An operator with oily hands turns the crank of a dividing head by this part, pushing with up to 74 N, and pulls it outward by 16 mm against 19 N to free the index pin. It slides over a fixed 13.95 mm barrel and comes to rest on the 16 mm collar at the barrel's foot; counted from that collar, the barrel ends at 41.5 mm, and the index pin's 6.97 mm stem runs on to 53.5 mm, with a 2 mm cross hole at 49.5 mm for a spring pin 16 mm long. At the crank's outermost setting the stem's axis passes 18 mm above the milling table, and 1,500 are needed each year.

The hand has to turn and pull with the same part, so I make it a knurled tube with a thick end, turned from free-cutting steel and blackened. Diamond knurling over 45 mm holds an oily hand in both directions.

The outside diameter is 19 mm, which leaves 8.5 mm above the table at the lowest point. It also covers the 16 mm spring pin, whose ends lie 1.5 mm below the surface and can't catch the fingers. The knurl stops short of the pin's hole.

The 8.5 mm clears the grip but not the hand: a finger needs about 25 mm, so one curled under the grip would be crushed against the table, 16.5 mm short of room. No thinner grip can mend that with the axis only 18 mm up, so I put this in the head's instructions: clamp it in the table's front slot, with the whole grip turning at least 25 mm outside the table's edge, so that a finger hooked over the grip's rim clears the edge too. The grip starts 106.5 mm from the slot's middle, so the edge must lie within 81.5 mm of that middle.

The bore is 14.5 mm, loose on the barrel, and 42 mm deep. That is 0.5 mm more than the barrel's length, so the rim reaches the collar and sets the index pin's depth. Pulled out by 16 mm, the grip still overlaps the barrel by 25.5 mm.

The end is 11.5 mm thick, with a 7 mm hole that holds the stem straight and a 2 mm cross hole for the pin.

CAD program (FreeCAD, mm):

```python
"""Grip. It rests on the barrel's collar at z = 19. Diamond knurled from z = 21 to z = 66; the knurl isn't modelled."""
# For the head's instructions: clamp it in the table's front slot, with the whole grip turning at least 25 mm outside the table's edge

import FreeCAD as App
import Part
from FreeCAD import Vector

GRIP_D = 19
GRIP_Z = (19, 72.5)
STEM_D = 7
CROSS_PIN = 68.5
CROSS_PIN_D = 2
GRIP_BORE = 14.5
GRIP_FLOOR = 61
FORE = Vector(1, 0, 0)


def section(*corners):
    """Half section about Z; a corner is (diameter, z) or (diameter, z, chamfer)."""
    points = [Vector(d / 2, 0, z) for d, z, *_ in corners]
    outline = []
    for i, (d, z, *size) in enumerate(corners):
        point = points[i]
        if any(size):
            for neighbour in (points[i - 1], points[(i + 1) % len(points)]):
                outline.append(point + (neighbour - point).normalize() * size[0])
        else:
            outline.append(point)
    return Part.Face(Part.makePolygon(outline + outline[:1]))


start, end = GRIP_Z
grip = section(
    (GRIP_BORE, start),
    (GRIP_D, start, 1),
    (GRIP_D, end, 0.8),
    (STEM_D, end, 0.3),
    (STEM_D, GRIP_FLOOR),
    (GRIP_BORE, GRIP_FLOOR),
).revolve(Vector(0, 0, 0), Vector(0, 0, 1), 360)
grip = grip.cut(Part.makeCylinder(CROSS_PIN_D / 2, 2 * GRIP_D, Vector(-GRIP_D, 0, CROSS_PIN), FORE))

result = grip
Part.show(result)
```
